One soft part, bonded to a steel disc, must seal, guide and cushion half of an air-cylinder piston. Two identical halves meet face to face at z = 0.

- Disc: 27 mm across; hub from z = 0 to 2 out to 13 mm diameter, rim from 1.15 to 3.15.
- Magnet ring, 24 x 19 mm, from z = -1 to 1, to be held central.
- Bore 32 mm, entered through a 33 mm mouth.
- On the axis from z = 2: an 11.97 mm rod, which must be sealed; the other half meets a 12 mm washer there.
- At the end of the stroke the cap's stop face is at z = 7.05, in a recess 28.4 mm across. The recess rim is at z = 4.95. Air enters 12.6 mm from the axis and must reach the whole face.

Each stop takes 0.4 J with up to 10 bar and the weight of 30 kg pushing on, at -20 to 80 °C. 10,000 a year.

Polyurethane of 90 Shore A wears well as a lip and is firm enough for a buffer, so one injection over the primed disc makes both.

The lip is 32.8 mm free, 0.4 mm over the bore all round. A bevel to 32.2 mm leads it in and keeps the mould's parting line off the sealing edge. It ends at z = 2.9, 2.05 mm from the recess rim. Below it, a 31.8 mm band guides the piston.

The buffer has 3.9 mm of rubber over the disc's rim. Gaps 1.5 mm wide part its top into six pads and let the air across. I estimate 0.94 mm of squash at 10 bar, to be tested. The gate sits in a dimple 0.5 mm deep, below the stop face.

An 11.6 mm collar hugs the rod. At the meeting face a 0.25 mm bead on 1.15 mm of rubber is squeezed by 18%, which closes the joint. Six ribs grip the magnet by 0.2 mm.

The model, in CadQuery:

```python
"""Piston seal."""

import math
import cadquery as cq

STROKE = 5
BARREL_L = 21.5
CAP_L = 14
EDGE = 0.3
SPIGOT_L = 3.3
LANDING_DEPTH = 2.1
CAP_TOTAL = CAP_L + SPIGOT_L
LANDING = CAP_TOTAL - LANDING_DEPTH
DISC_D, DISC_T = 27, 2
DISC_HOLE = 8.1
DISC_HUB = 13
DISC_STEP = 1.15
DISC_BEND = DISC_T
MAGNET_D = 24
MAGNET_ID = 19
PISTON_T = BARREL_L - 2 * (LANDING - CAP_L) - STROKE
SKIN_TOP, SKIN_D, SKIN_EDGE = 3.75, 28.4, 0.5
COLLAR_D, COLLAR_FOOT = 11.6, 12.2  # seals on the piston rod, and leaves the disc's hub bare for rod and washer
LIP_D, LIP_TOP, LIP_ROOT, LIP_LAND = 32.8, 2.9, 0.9, 0.5
LIP_TIP_D, LIP_BEVEL = 32.2, 0.5  # the bevel leads the lip into the bore, and keeps the mould's flash off the sealing edge
LIP_T, LIP_TIP_T = 0.7, 0.5
SEAL_DRAFT = 0.05
GUIDE_BAND_D = 31.8
MAGNET_SEAT = MAGNET_D + 0.6
RIB_D, RIB_GRIP, RIBS = 1.6, 0.2, 6
BEAD_D, BEAD_W, BEAD_H = 26, 0.8, 0.25  # the rims of the discs squeeze the two beads together
BUFFER_ID, BUFFER_D = 13.6, 24.4  # at its foot
PAD_ID, PAD_D = 14.6, 22.6
PADS, PAD_GAP, PAD_H = 6, 1.5, 1.5
PAD_AT = (PAD_ID + PAD_D) / 4
DIMPLE_D, DIMPLE_DEPTH = 2.4, 0.5  # keeps the gate's mark under the stop face


def turned(points):
    """A solid of revolution about z, from its (radius, z) outline."""
    return cq.Workplane("XZ").polyline(points).close().revolve(360, (0, 0, 0), (0, 1, 0))


STEP_ANGLE = math.acos(1 - DISC_STEP / (2 * DISC_BEND + DISC_T))


def disc_face(z):
    """The ends of the two bends in one face of the piston disc, whose hub is at height z."""
    hub, rise, fall = DISC_HUB / 2, DISC_BEND + DISC_T - z, DISC_BEND + z
    return [
        (hub, z),
        (hub + rise * math.sin(STEP_ANGLE), z + rise * (1 - math.cos(STEP_ANGLE))),
        (hub + (rise + fall) * math.sin(STEP_ANGLE), z + DISC_STEP),
    ]


def make_piston_disc():
    """The piston's middle plane is z = 0."""
    hole, rim = DISC_HOLE / 2, DISC_D / 2
    lower, upper = disc_face(0), disc_face(DISC_T)
    return (
        cq.Workplane("XZ")
        .moveTo(hole, 0)
        .lineTo(*lower[0])
        .tangentArcPoint(lower[1], relative=False)
        .tangentArcPoint(lower[2], relative=False)
        .lineTo(rim, DISC_STEP)
        .lineTo(rim, DISC_STEP + DISC_T)
        .lineTo(*upper[2])
        .tangentArcPoint(upper[1], relative=False)
        .tangentArcPoint(upper[0], relative=False)
        .lineTo(hole, DISC_T)
        .close()
        .revolve(360, (0, 0, 0), (0, 1, 0))
    )


def seal_outline():
    """The piston seal's (radius, z) outline, drawn over its disc."""
    collar, foot, skin, tip, band = COLLAR_D / 2, COLLAR_FOOT / 2, SKIN_D / 2, LIP_TIP_D / 2, GUIDE_BAND_D / 2
    bead, seat, pad_top, in_rim = BEAD_D / 2, MAGNET_SEAT / 2, PISTON_T / 2, DISC_STEP + DISC_T / 2
    rod_collar = [(foot, DISC_T / 2), (foot, DISC_T), (collar, SKIN_TOP - 2 * EDGE), (collar, SKIN_TOP - EDGE), (collar + EDGE, SKIN_TOP)]
    buffer = [(BUFFER_ID / 2, SKIN_TOP), (PAD_ID / 2, pad_top), (PAD_D / 2, pad_top), (BUFFER_D / 2, SKIN_TOP)]
    lip_groove = [(skin - SKIN_EDGE, SKIN_TOP), (skin, SKIN_TOP - SKIN_EDGE), (skin + SEAL_DRAFT, LIP_ROOT), (band - LIP_T, LIP_ROOT)]
    lip_and_band = [(tip - LIP_TIP_T, LIP_TOP), (tip, LIP_TOP), (LIP_D / 2, LIP_TOP - LIP_BEVEL),
                    (LIP_D / 2 - SEAL_DRAFT, LIP_TOP - LIP_BEVEL - LIP_LAND), (band, LIP_ROOT), (band - SEAL_DRAFT, 0)]
    sealing_bead = [(bead + BEAD_W / 2, 0), (bead + BEAD_W / 4, -BEAD_H), (bead - BEAD_W / 4, -BEAD_H), (bead - BEAD_W / 2, 0)]
    magnet_seat = [(seat + SEAL_DRAFT, 0), (seat, DISC_STEP), (seat, in_rim), (MAGNET_ID / 2, in_rim), (DISC_HUB / 2, DISC_T / 2)]
    return rod_collar + buffer + lip_groove + lip_and_band + sealing_bead + magnet_seat


body, disc = turned(seal_outline()), make_piston_disc()

# Ribs that hold the magnet
ribs = (
    cq.Workplane("XY")
    .polarArray(MAGNET_D / 2 - RIB_GRIP + RIB_D / 2, 0, 360, RIBS)
    .circle(RIB_D / 2)
    .extrude(DISC_STEP)
)

# Air gaps between the buffer pads
gaps = (
    cq.Workplane("XY", origin=(0, 0, PISTON_T / 2 - PAD_H))
    .polarArray(PAD_AT, 180 / PADS, 360, PADS)
    .rect(PAD_D - PAD_ID, PAD_GAP)
    .extrude(PAD_H)
)

dimple = (
    cq.Workplane("XY", origin=(PAD_AT, 0, PISTON_T / 2 - DIMPLE_DEPTH))
    .circle(DIMPLE_D / 2)
    .extrude(DIMPLE_DEPTH)
)

result = body.union(ribs).cut(gaps).cut(dimple).cut(disc)
```
